The rim joins a bonded rubber tyre to a drive that stands a little more than half inside the wheel. It must be light, because the robot constantly speeds up and brakes. Heights in mm from the output bearing's outer face, positive toward the drive.

- Tyre: bore 146, 50 wide, from -8 to 42; outside 175.
- Output carrier: six M4 threads on a 36 circle, in a face at 2.3.
- Bearing: its 50 bore centres the wheel, and its inner ring, about 64 outside, must be clamped against the carrier.
- The drive's fixed body: 96 diameter from -2.5 inward, with a 72 opening round the bearing.
- Loads: 12 N m peak torque; 280 N radial and 200 N sideways at the tread.
- 160 a year.

The drive has to fit inside, so the rim is a cup that is open toward the vehicle. I turn it from 6061-T6, then mill out the windows and the screw holes.

Its 146 mm outside is a plain seat for the tyre over the full 50 mm, on a 3.5 mm wall. The 139 mm bore leaves 21.5 mm round the drive's body. The disc lies at the outer end and is 4 mm thick; its inner face at -4 clears the drive by 1.5 mm.

In the middle a 60 mm boss reaches back to the bearing's inner ring, and a 2 mm pilot enters the 50 mm bore. The pilot stops 0.3 mm before the carrier, so the six screws clamp the ring. Peak torque puts 12/(0.018 x 6) = 111 N on each screw, which friction holds.

Twelve 20 mm windows take out about 41 g. The screw heads sink into the outer face.

CAD program (OpenSCAD, mm):

```openscad
// Rim.

$fn = 96;

WHEEL_W = 50;
CLEAR = 4.5;  // M4
SINK = 8;  // counterbores
PLAY = 0.04;  // off a pilot or a bonded seat
LEAD = 0.4;  // lead-in chamfer
OUT_PCD = 36;
WHEEL_DRIVE_X = -17;  // the wheel drive's z = 0, from the steering axis
RIM_D = 146;
RIM_Z = -WHEEL_DRIVE_X - WHEEL_W / 2;
RIM = [
    [0, RIM_Z],
    [RIM_D, RIM_Z, LEAD],
    [RIM_D, RIM_Z + WHEEL_W, LEAD],
    [RIM_D - 7, RIM_Z + WHEEL_W],
    [RIM_D - 7, RIM_Z + 4],
    [60, RIM_Z + 4],
    [60, 0],
    [50 - PLAY, 0],
    [50 - PLAY, 2, LEAD],
    [0, 2]
];  // diameter, z, chamfer
WINDOWS = 12;
WINDOW_D = 20;
WINDOW_PCD = 116;
eps = 0.01;

function toward(a, b, distance) = a + (b - a) / norm(b - a) * distance;

// The corners (radius, z) of a turned section, with its chamfers.
function chamfered(profile) =
    let (corners = [for (p = profile) [p[0] / 2, p[1]]], n = len(corners))
    [for (k = [0 : n - 1])
        each len(profile[k]) > 2
            ? [for (near = [corners[(k + n - 1) % n], corners[(k + 1) % n]])
                toward(corners[k], near, profile[k][2])]
            : [corners[k]]];

module turned(profile) {
    rotate_extrude($fn = 360)
        polygon(chamfered(profile));
}

// Places on a bolt circle, half a pitch off the x axis.
module bolt_circle(pcd, count, z = 0) {
    for (k = [0 : count - 1])
        rotate([0, 0, (k + 0.5) * 360 / count])
            translate([pcd / 2, 0, z])
                children();
}

// A hole up from z = 0, with its counterbore at the bottom.
module counterbore(depth, sink) {
    translate([0, 0, -eps]) {
        cylinder(d = CLEAR, h = depth + 2 * eps);
        cylinder(d = SINK, h = sink + eps);
    }
}

difference() {
    turned(RIM);
    bolt_circle(WINDOW_PCD, WINDOWS, RIM_Z - eps)
        cylinder(d = WINDOW_D, h = -RIM_Z + eps);
    bolt_circle(OUT_PCD, 6, RIM_Z)
        counterbore(2 - RIM_Z, 4.2);
}
```
